At its drive end, each rotor shaft of our vacuum booster runs in a ball bearing, 72 × 17 mm, that must be free to move along the shaft's line. Between the bearings the hot shaft grows 389 × 11.5e-6 × 60 K = 0.27 mm. Design the housing for this bearing.

From the bearing's inner side, outward: the cast plate has a bore of 80, open from −4, and a boss face at 19.5. Four M6 threads lie in that face on a 94 circle at 45°. A wave spring, 71 across, sits on the bearing's outer side and gives 300 N when 3 high. Oil comes from a pocket in the boss face, 47 above the shaft, and must pass through the bearing inward; its balls run on a 53.5 circle.

A spacer of 44 turns with the shaft. A slinger may spin at 46.5, and screw heads with washers take 7.6. The other shaft is 116 off. Quantity: 600 a year.

I made it a cup that enters the plate's bore, with the bearing sliding inside. Its seat is 72.02 mm, so the ring has 0.02 of play and can follow the 0.27 of growth. The seat's floor is at 20, which leaves the spring its 3 mm behind the 17 wide bearing.

Beyond the spring a room of 62 collects oil, and a lip of 47 closes it. Oil would have to stand 23.5 below the centre, over the centres of the lowest balls, before it could spill outward. It gets there through a 7 mm hole in the flange's back, which meets a 6 mm hole drilled down from the rim.

The flange is 106 across and 17.5 thick, since it has to contain that room. It ends at 37; with screw heads that makes 44.6, which is 1.9 short of the slinger.

The cup is turned from C45 tube. Spigot, 79.98, and seat are ground in one holding, to keep the bearing true to the plate.

CAD program (OpenSCAD, mm):

```openscad
// Floating retainer. A cup in which the floating bearing slides against its wave spring. Its lip sends the oil through the bearing.

$fn = 96;
TURNED_FN = 360;
eps = 0.01;

// broken edges, chamfers, and the taper that starts a fit
BREAK = 0.5;
CHAMFER = 1;
LEAD_IN = 2;
BOSS_FACE = 53;
CLEAR_M6 = 6.6;
DRILL_POINT = 0.3;
SLEEVE_L = 33.5;
BEARING_D = 72;
BEARING_W_GEAR = 27;
BEARING_W_DRIVE = 17;
CARTRIDGE_D = 80;
CARTRIDGE_PLAY = 0.02;
FLOAT_PLAY = 0.02;
WAVE_T = 3;
RETAINER_D = 106;
RETAINER_T = 10;
RETAINER_CIRCLE = 94;
RETAINER_BORE = 62;
RETAINER_LIP = 47;
RETAINER_RECESS = 3;
// from a catch pocket to the outer side of its bearing
OIL_HOLE = 7;
OIL_DROP = 6;
OIL_DROP_AT = 26;
RELIEF_W = 3;
RELIEF_T = 0.3;
RELIEF_R = 0.8;
RELIEF_RAMP = 15; // degrees, after DIN 509 E

FLOATING_L = BEARING_W_GEAR + RETAINER_T;
FLANGE_AT = BOSS_FACE - SLEEVE_L;
SPRING_FLOOR = BEARING_W_DRIVE + WAVE_T;

// Points on an arc, from one angle to another.
function arc(centre, r, from, to, n = 16) =
    [for (i = [0:n]) let (a = from + (to - from) * i / n) centre + r * [cos(a), sin(a)]];

// (radius, z) of the undercut in which the wheel runs out, up to its shoulder.
function relief(r, at) =
    let (ramp = RELIEF_T / tan(RELIEF_RAMP))
    [
        [r, at - RELIEF_W],
        [r - RELIEF_T, at - RELIEF_W + ramp],
        each arc([r - RELIEF_T + RELIEF_R, at - RELIEF_R], RELIEF_R, 180, 90)
    ];

// (radius, z) of what enters a plate's bore, and of its flange.
function flanged_spigot(start, flange, top) =
    let (fit = (CARTRIDGE_D - CARTRIDGE_PLAY) / 2, r = RETAINER_D / 2)
    [
        [fit - BREAK, start],
        [fit, start + LEAD_IN],
        each relief(fit, flange),
        [r - BREAK, flange],
        [r, flange + BREAK],
        [r, top - BREAK],
        [r - BREAK, top]
    ];

// A hole down from the origin; it ends flat, or in the drill's point if point is set.
module drill(d, depth, point = false) {
    rotate_extrude()
        polygon([
            [0, eps],
            [d / 2, eps],
            [d / 2, -depth],
            [0, -depth - (point ? DRILL_POINT * d : 0)]
        ]);
}

seat = (BEARING_D + FLOAT_PLAY) / 2;
bore = RETAINER_BORE / 2;
lip = RETAINER_LIP / 2;
room = BEARING_W_GEAR + RETAINER_RECESS;
undercut = [
    [seat + RELIEF_T, SPRING_FLOOR],
    [seat + RELIEF_T, SPRING_FLOOR - LEAD_IN],
    [seat, SPRING_FLOOR - LEAD_IN]
];

difference() {
    rotate_extrude($fn = TURNED_FN)
        polygon([
            each flanged_spigot(-CHAMFER, FLANGE_AT, FLOATING_L),
            [lip, FLOATING_L],
            [lip, room],
            [bore, room],
            [bore, SPRING_FLOOR],
            each undercut,
            [seat, 0],
            [seat + CHAMFER, -CHAMFER]
        ]);

    // Bolt holes, astride the centre lines
    for (a = [45:90:315])
        rotate([0, 0, a])
            translate([RETAINER_CIRCLE / 2, 0, FLOATING_L])
                drill(CLEAR_M6, FLOATING_L - FLANGE_AT + eps);

    // Oil hole, up into the flange
    translate([0, RETAINER_CIRCLE / 2, FLANGE_AT])
        mirror([0, 0, 1])
            drill(OIL_HOLE, OIL_HOLE, point = true);

    // Oil drop, from the rim into the bore
    translate([0, RETAINER_D / 2, OIL_DROP_AT])
        rotate([-90, 0, 0])
            drill(OIL_DROP, (RETAINER_D - RETAINER_BORE) / 2 + 1);
}
```
